- Two identical gears turn a robot wrist's tilt drive through 90° at 1:1. 300 a year.
- Datum: the point where the axes cross, z outward along the gear's own axis.
- Torque 50 N m at peak, about 1,730 rpm, in grease.
- Shafts: splines of module 1 with 27 teeth, z = 49 to 64, then a run-out groove to 75 and a ground seat from 75 to 85. The seat is 30.01 on one shaft and 29.96 on the other.
- A snap ring of 32.6 outside holds each gear at z = 49.
- At z = 85 the gear meets a bearing's inner ring or a shim, 30 bore.
- One of the two also houses a 20 × 42 × 12 ball bearing at z = 31.5 to 43.5, for a shaft that runs through it.
- The cavity around the gears is 88 across.
- The gear on the 29.96 seat reaches into a reducer: its hub has a bore of 50 round it from z = 60, and a collar of 48 bore from z = 72.

The cavity limits the diameter. Module 4 with 19 teeth gives a pitch diameter of 76 and 81.7 over the tips, which leaves 3 mm all round. With teeth 14 wide, 50 N m makes about 1,500 N at mid-face, and some 90 MPa at the tooth root.

The gear is turned from 16MnCr5, its straight teeth are milled, and it is case-hardened and lapped with its mate. Straight teeth need no spiral-bevel machine.

A long hub carries a spline for the torque and a ground 29.99 pilot for true running. The pilot presses on the larger shaft seat and slides onto the smaller one, where it is bonded.

The front is bored 42.03, so the bearing's outer ring slides in and is bonded too. Both gears have this bore although only one uses it, which keeps them one part. A 37 mm bore behind it leaves a shoulder for the ring and room for the snap ring.

The part in CadQuery (millimetres):

```python
"""J5 mitre gear."""

import math
import cadquery as cq

BREAK = 0.5  # on turned edges, and on the milled ones that a hand meets


def polar(r, angle):
    return (r * math.cos(math.radians(angle)), r * math.sin(math.radians(angle)))


def lead_in(shoulder):
    """A low shoulder is all chamfer, or keeps most of its face."""
    return 0 if shoulder < 0.15 else shoulder if shoulder <= BREAK else 0.2 if shoulder < 1.2 else BREAK


def chain(z, *steps, inner=False):
    """Turned diameters from z upward, each (d, to z), with a lead-in on every edge that faces an end."""
    way, points, radii = -1 if inner else 1, [], [d / 2 for d, _ in steps]
    for k, (r, (_, end)) in enumerate(zip(radii, steps)):
        below, above = ([way * (r - other) for other in side] for side in (radii[:k], radii[k + 1:]))
        low, high = (lead_in(min(side, default=2)) for side in (below, above))
        points += [(r - way * low, z), (r, z + low)] if low else [(r, z)]
        points += [(r, end - high), (r - way * high, end)] if high else [(r, end)]
        z = end
    return list(dict.fromkeys(points))


SPLINE_MODULE, SPLINE_TEETH = 1, 27
MITRE_MODULE, MITRE_TEETH, MITRE_BACKLASH = 4, 19, 0.1
MITRE_WIDTH, MITRE_FRONT, MITRE_BACK = 14, 31, 46  # front, back: the blank's faces, from the apex
PRESSURE_ANGLE = 20

SPLINE_TIP = SPLINE_MODULE * (SPLINE_TEETH + 2)
SPLINE_MINOR = SPLINE_MODULE * (SPLINE_TEETH - 2)  # the bore of a splined hub

J5_BEARING = (30, 55, 13)
NOSE_BEARING = (20, 42, 12)
SHIM = 0.5  # between the bearing in this gear's front and the gear on the shaft that runs through; it is chosen at assembly to set that gear's mesh
RING_PRESS = 0.01
BOND_GAP = 0.03  # where no anvil reaches, a ground seat slides together and is bonded with anaerobic retaining compound
J5_PILOT = J5_BEARING[0] - RING_PRESS
J5_MITRE_END = 85
J5_MITRE_SPLINE = (49, 64)
NOSE_BEARING_X = MITRE_FRONT + SHIM


def mitre_blank(hub, bore):
    """The turned blank of a mitre gear: tip, front and back cones, with its hub and bore."""
    r, m = MITRE_MODULE * MITRE_TEETH / 2, MITRE_MODULE / math.sqrt(2)
    inner = 1 - MITRE_WIDTH / (r * math.sqrt(2))
    cones = [(inner * (r + m), inner * (r - m)), (r + m, r - m), (2 * r - MITRE_BACK, MITRE_BACK)]
    outside = cones + [(hub[0][0] / 2, MITRE_BACK), *(p for p in chain(MITRE_BACK, *hub) if p[1] > MITRE_BACK + BREAK)]
    inside = [(2 * r * inner - MITRE_FRONT, MITRE_FRONT), *chain(MITRE_FRONT, *bore, inner=True)]
    points = list(dict.fromkeys(outside + inside[::-1]))
    return cq.Workplane("XZ").polyline(points).close().revolve(360, (0, 0, 0), (0, 1, 0))


def flank_angle(module, teeth, backlash, r):
    """Half the angle that a tooth spans at radius r."""
    pitch_r = module * teeth / 2

    def involute(radius):
        a = math.acos(min(1, pitch_r * math.cos(math.radians(PRESSURE_ANGLE)) / radius))
        return math.tan(a) - a

    return math.degrees((math.pi * module / 2 - backlash) / (2 * pitch_r) + involute(pitch_r) - involute(r))


def flank_radii(foot, head, count):
    """Where a flank is set out: closer together near the base circle, where the involute bends most."""
    start = max(foot / 2, SPLINE_MODULE * SPLINE_TEETH / 2 * math.cos(math.radians(PRESSURE_ANGLE)))
    return [start + (head / 2 - start) * (k / (count - 1)) ** 1.4 for k in range(count)]


def spline_hole():
    """The broach's outline. Its flanks follow the shaft's involute, with 0.06 of play in all."""
    foot = SPLINE_MINOR - 0.2
    radii = sorted({foot / 2, *flank_radii(foot, SPLINE_TIP + 0.3, 5)})
    return [polar(r, 360 * k / SPLINE_TEETH + side * flank_angle(SPLINE_MODULE, SPLINE_TEETH, -0.02, r))
            for k in range(SPLINE_TEETH) for side in (-1, 1) for r in radii[::-side]]


def mitre_gap():
    """One side of a tooth gap on the back cone, root first: (across, above the pitch cone)."""
    teeth = MITRE_TEETH * math.sqrt(2)
    r = MITRE_MODULE * teeth / 2
    points = []
    for h in (-1.2, -0.65, -0.2, 0.2, 0.6, 1.1):
        radius = r + MITRE_MODULE * h
        a = math.radians(180 / teeth - flank_angle(MITRE_MODULE, teeth, MITRE_BACKLASH, radius))
        points.append((radius * math.sin(a), radius * math.cos(a) - r))
    return points


def mitre_gaps():
    """The gaps between straight teeth that run to the apex; one tooth stands on +x."""
    r, half = MITRE_MODULE * MITRE_TEETH / 2, mitre_gap()
    side = [*half, (half[-1][0], half[-1][1] + 2)]
    section = side + [(-u, w) for u, w in side[::-1]]
    ends = [
        cq.Wire.makePolygon(
            [cq.Vector(f * (r + w / math.sqrt(2)), f * u, f * (r - w / math.sqrt(2))) for u, w in section],
            close=True,
        )
        for f in (0.95 - MITRE_WIDTH / (r * math.sqrt(2)), 1.05)
    ]
    gap = cq.Solid.makeLoft(ends, True)
    return (
        cq.Workplane("XY")
        .polarArray(0, 180 / MITRE_TEETH, 360, MITRE_TEETH)
        .eachpoint(lambda loc: gap.moved(loc))
    )


blank = mitre_blank(
    [(47, J5_MITRE_END - 2), (38, J5_MITRE_END)],
    [
        (NOSE_BEARING[1] + BOND_GAP, NOSE_BEARING_X + NOSE_BEARING[2]),
        (37, J5_MITRE_SPLINE[0]),
        (SPLINE_MINOR, J5_MITRE_SPLINE[1]),
        (J5_PILOT, J5_MITRE_END),
    ],
)
broach = (
    cq.Workplane("XY", origin=(0, 0, J5_MITRE_SPLINE[0]))
    .polyline(spline_hole())
    .close()
    .extrude(J5_MITRE_SPLINE[1] - J5_MITRE_SPLINE[0])
)

result = blank.cut(mitre_gaps()).cut(broach)
```
